A connector's latch needs a spring that holds it outward and returns it after each press.

Measure x from the front wall of the spring's pocket and heights from its floor.

- The pocket is 3 mm wide and 18.3 mm long, open at the top, where the latch covers it.
- The latch pivots at x −0.8, height 6.9. At rest its flat underside lies at height 6.8, and it swings down by up to 10.5°.
- The thumb presses 15.4 mm behind the pivot. It should feel about 2 N at rest and no more than 12 N at 8.9°, by which the catch has let go.
- The spring must stay in place without any fastening.
- Life: 1,000 matings, each with two strokes, at −20 to +65 °C.
- Yearly need: 200,000.

The pocket is shallow and the stroke long, so a straight leaf would be too short. Doubling it back on itself adds the bend's length to the working length.

The leaf is spring steel, 0.5 mm thick and 2.8 mm wide, sheared from strip of that width and formed on a multi-slide; nickel plating protects it. A 15.5 mm foot lies on the floor. Two bends of 2 mm inside radius, four thicknesses, lead to a 15 mm arm that rises 5° and meets the latch 17.4 mm from the front wall. Pocket and latch trap it, so it needs no fastening.

The shape is drawn as it sits under the latch at rest. It is formed 4° wider open, which gives the preload: 15 × tan 4° = 1 mm at the arm's end. The estimates are 2 N at the thumb at rest and 7.5 N at 8.9°. Stress at the stop is high, an estimated 1,180 MPa of 1,400, so life has to be tested.

CAD program (OpenSCAD, mm):

```openscad
// Latch spring.
//
// X = 0 is where the foot meets the bend, 2.6 mm behind the pocket's front wall; Z = 0 is the pocket's floor.
// Only BELLY_Z and POCKET_Z, the latch's underside and the floor, are heights from the connector's axis.

$fn = 96;

BELLY_Z = 5.3;
POCKET_Z = -1.5;
LEAF_T = 0.5;
LEAF_W = 2.8;
LEAF_R = 2;
LEAF_BACK = 0.5;
LEAF_L = 15.5;
LEAF_RISE = 5;
LEAF_ARM = (BELLY_Z - POCKET_Z - LEAF_BACK - (LEAF_R + LEAF_T) * (1 + cos(LEAF_RISE))) / sin(LEAF_RISE);

outer = LEAF_R + LEAF_T;

// Points of an arc about [0, z], from angle a to angle b
function arc(r, z, a, b, n = $fn / 4) =
    [for (i = [0 : n]) let (t = a + (b - a) * i / n) [r * cos(t), z + r * sin(t)]];

// Free end of the arm, on the side that leaves the bend at radius r
function arm_end(r) = [
    LEAF_ARM * cos(LEAF_RISE) - r * sin(LEAF_RISE),
    outer + LEAF_BACK + LEAF_ARM * sin(LEAF_RISE) + r * cos(LEAF_RISE)
];

module spring() {
    rotate([90, 0, 0])
        linear_extrude(LEAF_W, center = true)
            polygon(concat(
                [[LEAF_L, 0]],
                arc(outer, outer, 270, 180),
                arc(outer, outer + LEAF_BACK, 180, 90 + LEAF_RISE),
                [arm_end(outer), arm_end(LEAF_R)],
                arc(LEAF_R, outer + LEAF_BACK, 90 + LEAF_RISE, 180),
                arc(LEAF_R, outer, 180, 270),
                [[LEAF_L, LEAF_T]]
            ));
}

spring();
```
